In a disc-handling machine, an arm slides up and down a shaft that also turns with its mast. Heights are in mm from the table.

- Fixed bushes of 8 mm bore hold the shaft at z 45 to 50.5 and 335.5 to 341. The lid's underside is at 347.
- The mast's foot plate, z 55 to 56.5, and its top plate, 332.5 to 334, have 8.1 mm holes; a gear hub with the same bore fills z 50.5 to 55. The shaft must not shift endways between the plates.
- The arm's two bushes have a 10 mm bore and span 29 mm. They travel between z 62 and 323.
- Play in them may drop the disc's centre, 105 mm out, by at most 0.2 mm.
- If the arm jams, its belt pulls 30 N, 23 mm behind the axis, against an obstacle under the disc's centre: 3.8 N m on the shaft.
- Dry office air, light oil from the bushes. Yearly need: 3,000.

Two bore sizes suggest a stepped shaft, and the steps can do the locating. The 10 mm part runs from z 56.5 to 332.5, so its shoulders stand on the foot plate and under the top plate. That traps the shaft with no rings or cross pins.

I turn it from C45 bar and grind the running surfaces. They measure 9.96 and 7.96 mm, 0.04 under the bushes. Over the arm's 29 mm this play tips the disc's centre by 0.04 x 105 / 29 = 0.14 mm, inside the 0.2 allowed.

A jam bends the thick part with 3.8 N m: 32 x 3,800 / (π x 9.96³) = 39 MPa, far below what C45 bears.

The lower end is level with its bush, and the upper stands 1 mm through, 5 mm below the lid. Ends have 0.5 mm chamfers to enter the bushes, and the shoulders 0.3 mm, so that the arm's bushes slip on without being scored.

The model, in CadQuery:

```python
"""Guide shaft."""

import cadquery as cq

FRAME_T = 1.5
BASE_Z = 48
BEAM_TOP_Z = 338.5
SHAFT_D, JOURNAL_D = 10, 8
MAST_Z0, MAST_Z1 = 55, 332.5


def turned(profile):
    """A solid of revolution about z from (radius, z) corners."""
    return cq.Workplane("XZ").polyline(profile).close().revolve(360, (0, 0), (0, 1))


def tip(d, z, c=0.3):
    return [(d / 2, z - c), (d / 2 - c, z), (0, z)]


SHAFT = [
    (0, BASE_Z - 3),
    (JOURNAL_D / 2 - 0.52, BASE_Z - 3),
    (JOURNAL_D / 2 - 0.02, BASE_Z - 2.5),
    (JOURNAL_D / 2 - 0.02, MAST_Z0 + FRAME_T),
    (SHAFT_D / 2 - 0.32, MAST_Z0 + FRAME_T),
    (SHAFT_D / 2 - 0.02, MAST_Z0 + FRAME_T + 0.3),
    (SHAFT_D / 2 - 0.02, MAST_Z1 - 0.3),
    (SHAFT_D / 2 - 0.32, MAST_Z1),
    (JOURNAL_D / 2 - 0.02, MAST_Z1),
    *tip(JOURNAL_D - 0.04, BEAM_TOP_Z + 3.5, 0.5),
]

result = turned(SHAFT)
```
